On a spraying drone's motor, a slot remains between the fixed base and the spinning bell above it. This part guards the slot against grit and chaff, yet lets some cooling air in.

- Datum: the top of the base's rim, z = 0. The rim is 68 mm across and 1.7 mm high, and the part is fixed round it.
- The bell's lower edge is at z = 3.8, 70 mm outside and 67 mm inside. It turns at up to 6,465 rpm and must never touch.
- Nothing may stand out beyond the bell's 70 mm.
- Wet chemicals, dust and daily hosing.
- The part must go on from below, before the bell is fitted.
- 6,000 a year.

A thin perforated band does the job. It is 304 stainless, 0.3 mm thick, because it stays wet with chemicals. A compound die pierces and blanks the strip flat, and it is then rolled to a ring.

The ring's inside radius is 34.03 mm, so it slips over the rim with a film of adhesive. Outside it measures 68.7 mm, within the bell's 70. It is 4.7 mm high: 1.4 mm overlaps the rim for bonding, and the top stands at z = 3.3, which leaves 0.5 mm under the spinning edge.

Air passes through 178 holes of 0.8 mm in two staggered rows, about 90 mm² in all. The lower row starts just above the rim, so no hole is blocked by it. About 1 mm of metal remains between neighbouring holes.

The ends meet with a gap of about 0.3 mm. The seam needs no weld, since the bond holds the ring.

The model, in build123d:

```python
"""Dust screen. Here z = 0 is the band's lower edge, 1.4 mm below the top of the base's rim."""

from build123d import *

BASE_RIM_D = 68
SCREEN_T = 0.3
SCREEN_H = 4.7
SCREEN_HOLE_D = 0.8
SCREEN_HOLES = 90
SCREEN_ROWS = (1.85, 3.25)
SCREEN_R, SCREEN_ARC = BASE_RIM_D / 2 + 0.03, 359.5


def screen_holes():
    """Angle and height of each hole, in two staggered rows."""
    return [((k + 0.7 + row / 2) * 360 / SCREEN_HOLES, z) for row, z in enumerate(SCREEN_ROWS) for k in range(SCREEN_HOLES - 1)]


with BuildPart() as screen:
    with BuildSketch(Plane.XZ):
        with Locations((SCREEN_R, 0)):
            Rectangle(SCREEN_T, SCREEN_H, align=Align.MIN)
    revolve(axis=Axis.Z, revolution_arc=SCREEN_ARC)
    with Locations(*[Rot(0, 0, angle) * Pos(SCREEN_R, 0, z) * Rot(0, 90, 0) for angle, z in screen_holes()]):
        Cylinder(SCREEN_HOLE_D / 2, 2, mode=Mode.SUBTRACT)

result = screen.part
```
